A thumb-sized camera under a drone's nose is tilted by hand, from level to 80° down. Its housing splits at the tilt axis, and this is the front half. Datum: x along the tilt axis, z forward along the line of sight, origin where they cross; mm.

- Camera module: 6.5 square, z 0 to 4.45, with a lens barrel Ø4.9 to z 5.7.
- Rear half: 17.2 x 11 at the joint, with pegs Ø1.4 x 2.3 at (±6.1,0).
- Cheeks on the body: inner faces at x ±10.1, outer at ±11.5, with bearing slots 3.1 wide.
- A rubber ring, 3 inside and 1 thick, sits on each side against the cheek. It must be squeezed to hold the setting with 5 to 15 N mm.
- Everything stays within 7.5 of the tilt axis, and the ground is 10.1 below it.
- The lens must not be scratched on landing.
- 200,000 a year.

The half housing centres the module, guards its lens and provides half of each pivot. ABS is injection moulded with 1.05 mm walls. Splitting at the tilt axis lets each half's trunnions leave the mould as plain half rounds, without side cores.

The trunnions are 3 mm across and end at x 11.4, inside the cheeks' outer faces. Collars 5 mm across end at x 9.3. That leaves 0.8 mm to the cheek for a 1 mm ring, so it is squeezed by 0.2 mm and gives the friction.

Two ribs hold the module sideways with 0.1 mm of play on each side. The lens bore of 5 mm fits round the 4.9 mm barrel and lines it up.

Round the bore, a collar stands 0.5 mm above the front face and 0.3 mm above the barrel, so a flat surface touches it before the lens. Its edge is the outermost point, 6.9 mm from the axis, which leaves 3.2 mm to the ground at the worst tilt.

Holes of 1.5 mm take the rear half's pegs for gluing.

CAD program (CadQuery, mm):

```python
"""Camera front."""

from math import radians, tan
import cadquery as cq

DRAFT, RIB_DRAFT = 1, 0.55
CAMERA_W = 17.2
CAMERA_H = 11
TRUNNION_D = 3
COLLAR_X = 9.3
TRUNNION_X = 11.4
SENSOR_W, SENSOR_H, LENS_D, CAMERA_PEG_X = 6.5, 4.45, 5, 6.1


def lean(height, draft=DRAFT):
    return abs(height) * tan(radians(draft))


def rib(x0, x1, y0, y1, z0, z1, draft=RIB_DRAFT):
    """A block that narrows from z0 toward z1; with a negative draft it widens."""
    d = lean(z1 - z0, draft)
    return (
        cq.Workplane("XY", origin=((x0 + x1) / 2, (y0 + y1) / 2, z0))
        .rect(x1 - x0, y1 - y0)
        .workplane(offset=z1 - z0)
        .rect(x1 - x0 - 2 * d, y1 - y0 - 2 * d)
        .loft(ruled=True)
    )


def left_and_right(shape):
    return shape.union(shape.mirror("YZ"))


def camera_room():
    room = rib(-CAMERA_W / 2 + 1.05, CAMERA_W / 2 - 1.05, -CAMERA_H / 2 + 1.05, CAMERA_H / 2 - 1.05, 0, CAMERA_H / 2 - 1.05, DRAFT)
    return room.edges("|X and >Z").fillet(1.95)


def sensor_pocket():
    """The square seat of the camera module, 0.1 clear all round."""
    half = SENSOR_W / 2 + 0.1
    return rib(-half, half, -half, half, SENSOR_H, 0, -DRAFT)


def camera_shell():
    """One half of the housing, with half of each trunnion."""
    upper_half = cq.Workplane("XY").box(2 * TRUNNION_X + 2, CAMERA_H + 2, CAMERA_H, centered=(True, True, False))
    return (
        rib(-CAMERA_W / 2, CAMERA_W / 2, -CAMERA_H / 2, CAMERA_H / 2, 0, CAMERA_H / 2, DRAFT)
        .edges("|X and >Z")
        .fillet(3)
        .union(cq.Workplane("YZ").cylinder(2 * COLLAR_X, TRUNNION_D / 2 + 1))
        .union(cq.Workplane("YZ").cylinder(2 * TRUNNION_X, TRUNNION_D / 2))
        .intersect(upper_half)
        .cut(camera_room())
        .union(left_and_right(rib(CAMERA_PEG_X - 1.6, CAMERA_W / 2 - 0.6, -1.7, 1.7, CAMERA_H / 2 - 0.6, 0)))
    )


lens_boss = cq.Solid.makeCone(
    LENS_D / 2 + 1.1, LENS_D / 2 + 1.1 - lean(1.1, 10), 1.1, cq.Vector(0, 0, CAMERA_H / 2 - 0.6), cq.Vector(0, 0, 1)
)
lens_hole = cq.Workplane("XY").circle(LENS_D / 2).extrude(CAMERA_H)
peg_holes = cq.Workplane("XY").pushPoints([(-CAMERA_PEG_X, 0), (CAMERA_PEG_X, 0)]).circle(1.5 / 2).extrude(3)

front = (
    camera_shell()
    .union(left_and_right(rib(SENSOR_W / 2, CAMERA_PEG_X, -0.6, 0.6, CAMERA_H / 2 - 0.6, 0)))  # they centre the module
    .union(cq.Workplane(obj=lens_boss))
    .cut(lens_hole)
    .cut(sensor_pocket())
    .cut(peg_holes)
)

result = front
```
